Two ball bearings on a hollow aluminium gimbal shaft are clamped by a nut, and their inner rings need something solid between them.
- Shaft: 9.99 mm across.
- Inner rings: 10 to 11.3 mm across; facing ends 9.8 mm apart.
- Bearing shields: start outside the inner rings and lie 0.3 mm below the bearing's face. They stand still while the inner rings turn.
- Surrounding tube: bore 13.8 mm, also standing still.
- The front outer ring is free to slide while the nut is tightened. A spring pushes it up to its balls, and only then is it fixed.
- That spring: a wave washer with a bore of 12.2 mm, round the sleeve's place just behind the front bearing. It stands still, and can sit 0.11 mm off centre.
- Thrust along the shaft: 50 N, besides the nut's clamping.
- It must stay tight from a cold morning to a hot roof.
- Yearly need: 500.

A plain turned sleeve does this. Its bore is 10.05 mm, so it slides on the shaft without binding. Its outside is 11.8 mm: that covers the inner rings' full faces and leaves 1 mm to the still tube, but only 0.2 mm to the still spring. With the spring 0.11 mm off centre and the sleeve 0.03 mm, 0.06 mm is left, so the outside mustn't grow. It overhangs the shields by 0.25 mm, which is harmless because they lie 0.3 mm deeper.

The length is 9.8 mm, and needs no lapping or sorting. An error there shifts the front bearing a little, and its outer ring follows on the spring before it is fixed, so preload doesn't depend on this part.

6061-T6 expands almost exactly as the aluminium shaft does, so only the bearings' own steel rings alter the nut's clamping with temperature; a steel sleeve would let it slacken more in the heat. Thrust of 50 N on roughly 13 mm² of contact is under 4 MPa. Small chamfers keep burrs off the ring faces, and the surface is left bare.

The part in CadQuery (millimetres):

```python
"""Roll spacer."""

import cadquery as cq

GAP = 0.3
BELL_FLOOR = 9.9
BEARING_W = 4
FLANGE_T = 4.4
SHAFT_FLANGE_T = 2.2
RACE_SPACER = (5.025, 5.9)  # bore and outside radius
SPACER = (2, 6)  # radius and length of another spacer; its length sets the rear bearing further back
SHAFT_FLANGE = BELL_FLOOR - SHAFT_FLANGE_T
ROLL_STACK = (-FLANGE_T - SPACER[1], SHAFT_FLANGE - GAP)


def race_gap(stack):
    return stack[1] - stack[0] - 2 * BEARING_W


def ring(inner, outer, z0, z1, edge=0.1):
    return (
        cq.Workplane("XY", origin=(0, 0, z0))
        .circle(outer)
        .circle(inner)
        .extrude(z1 - z0)
        .edges("%CIRCLE")
        .chamfer(edge)
    )


stack = ROLL_STACK

result = ring(*RACE_SPACER, 0, race_gap(stack))
```
